Two layers of a transformer's input winding lie one over the other, joined at the bottom. Insulation is needed between them.

- The inner layer measures 153.4 x 245.4 mm outside, with 31.7 mm corners. Both layers are 396 mm high, centred in a coil 420 mm high.
- Each layer has 32 turns at 4 V a turn, so they differ by up to 64 x 4 = 256 V at the top.
- The whole winding, with as few as 108 turns in use, must survive a 10 kV impulse.
- The conductor climbs from the inner to the outer layer at the middle of the right side. It needs a space 40 mm wide, from 12 to 24 mm above the coil's lower end.
- The outer layer is wound tight over this part. A short circuit must not shift the turns.
- The windings run at up to 190 °C, and every 0.1 mm here widens the coil by 0.2 mm.
- 6,000 a year are needed.

Aramid paper, wrapped over the inner layer during winding, stands 190 °C. The coil's varnish cures in the bake and ties the turns to it.

The paper is 0.4 mm thick in all. In service it sees 256 / 0.4 = 640 V/mm. If the impulse spreads evenly, the layers differ by up to 10 x 64 / 108 = 5.9 kV, or 15 kV/mm. The impulse test must confirm that.

It is as high as the coil, 420 mm, and so stands 12 mm beyond the turns at each end. At the top, where the voltage is highest, a path over its edge from one layer to the other is about 24 mm long, but only 12 mm where the inner layer's start lead leaves the coil.

A notch in the lower edge, 42 mm wide and 25 mm high, lets the conductor through with 1 mm to spare at its sides and top. It weakens nothing that matters, because the layers are joined there and differ by only a few volts.

The part in CadQuery (millimetres):

```python
"""Layer insulation A. The origin is the middle of the coil, 210 above its lower end."""

from math import copysign
import cadquery as cq

LEG_W, STACK = 90, 116  # the section of legs and yokes
LV_BUILD = 10
LAYER_TURNS = (32, 32, 32, 30)  # HV, with a duct after the second layer
TURN_PITCH, LAYER_T, PAPER_T = 12, 4.7, 0.4  # the covered strip as wound, and the layer insulation
CROSSOVER, NOTCH_PLAY = 40, 1  # where the strip climbs to the next layer
LEG_LINER_T, FORMER_T, BARRIER_T = 2, 2, 2  # insulation from leg to LV, and from LV to HV
COIL_PLAY = 1  # a side, so that a coil drops over its lined leg
DUCT = 10
WEDGE_T = 6
LAYER_PITCHES = [turns + 1 for turns in LAYER_TURNS]  # a helix takes one pitch more than its turns
WINDING_H, PACKING_H = LAYER_PITCHES[0] * TURN_PITCH, TURN_PITCH
COIL_H = WINDING_H + 2 * PACKING_H
TURN_ZS = [(turn + 0.5) * TURN_PITCH - WINDING_H / 2 for turn in range(LAYER_PITCHES[0])]
FORMER_IN = cq.Vector(LEG_W / 2 + LEG_LINER_T + COIL_PLAY, STACK / 2 + WEDGE_T)
FORMER_OUT = FORMER_IN + cq.Vector(FORMER_T, FORMER_T)
LV_IN = FORMER_OUT + cq.Vector(0, DUCT)
BUILD_INS = [LV_IN, LV_IN + cq.Vector(LV_BUILD, LV_BUILD + DUCT)]
BUILD_OUTS = [inner + cq.Vector(LV_BUILD, LV_BUILD) for inner in BUILD_INS]
LV_OUT = BUILD_OUTS[-1]
BARRIER_IN = LV_OUT + cq.Vector(0, DUCT)
HV_IN = BARRIER_IN + cq.Vector(BARRIER_T, BARRIER_T)
LAYER_INS = [
    HV_IN + cq.Vector(1, 1) * (layer * (LAYER_T + PAPER_T)) + cq.Vector(0, DUCT * (layer // 2))
    for layer in range(len(LAYER_TURNS))
]
LAYER_OUTS = [inner + cq.Vector(LAYER_T, LAYER_T) for inner in LAYER_INS]


def oval(half):
    """One surface of a coil: flat over the leg's width, with round corners."""
    return (
        cq.Workplane("XY")
        .box(2 * half.x, 2 * half.y, COIL_H)
        .edges("|Z")
        .fillet(half.x - LEG_W / 2)
    )


CROSSOVERS = [
    cq.Vector(outer.x + PAPER_T / 2, 0, end * TURN_ZS[-1])
    for outer, end in zip(LAYER_OUTS, (-1, 1, -1))
]  # the layers run down, up, down, up
layer = 0

inner, spot = LAYER_OUTS[layer], CROSSOVERS[layer]
notch = (
    cq.Workplane("XY")
    .box(LAYER_T, CROSSOVER + 2 * NOTCH_PLAY, 2 * (PACKING_H + TURN_PITCH + NOTCH_PLAY))
    .translate((spot.x, 0, copysign(COIL_H / 2, spot.z)))
)
paper = oval(inner + cq.Vector(PAPER_T, PAPER_T)).cut(oval(inner)).cut(notch)

result = paper
```
